In a prosthetic foot, two flat spring blades are bolted one behind the other against the back of the ankle piece. This part lies behind them, under the bolt heads. Distances run down the blades from their top end.

- Blades: 45 mm wide, 9.5 mm thick each, with rounded top corners of 6 mm.
- Two M8 countersunk bolts, heads 17.9 mm across, on the centre line at 12 and 31 mm.
- The ankle piece's lower edge, over which the blades bend, is at 45 mm.
- The rubber foot cover begins at 52.2 mm; stay clear of it at rest.
- Push-off bends the blades with 240 N m and pulls their top end away from the ankle piece, at every step.
- Lies inside a sock or trouser leg; wet at times.
- 1,000 a year.

Taking the lower edge as the pivot, the bolts have levers of 33 and 14 mm. To hold 240 N m the upper one pulls 6.2 kN and the lower 2.6 kN. Countersinking the heads into the rear blade would cut 18 mm out of its 45 mm width where it is stressed, so a separate plate takes them.

Its cone seats see 6.2 kN over 189 mm², 33 MPa, and 6061 is enough. It is milled from bar. At 6 mm thick, it leaves 1.5 mm of straight hole under each 4.5 mm countersink. The two countersinks come within 1.1 mm of each other, so larger heads wouldn't fit.

The plate matches the blades' 45 mm width and corners. It is 52 mm long: 7 mm past the edge where the blades bend, and 0.2 mm short of the foot cover. The outer edges are rounded at 4 mm so that they don't wear through a sock.

CAD program (CadQuery, mm):

```python
"""Blade clamp."""

import cadquery as cq

SINK = 2.24  # ISO 10642 head, in diameters

BLADE_WIDTH = 45
BLADE_CORNER = 6
BLADE_BOLTS = (12, 31)
CLAMP_LENGTH, CLAMP_T, CLAMP_ROUND = 52, 6, 4

clamp = (
    cq.Workplane("XY")
    .box(CLAMP_LENGTH, BLADE_WIDTH, CLAMP_T, centered=(False, True, False))
    .edges("|Z")
    .fillet(BLADE_CORNER)
    .faces(">Z")
    .edges()
    .fillet(CLAMP_ROUND)
    .faces(">Z")
    .workplane(origin=(0, 0, CLAMP_T))
    .pushPoints([(x, 0) for x in BLADE_BOLTS])
    .cskHole(9, 8 * SINK, 90)
)

result = clamp
```
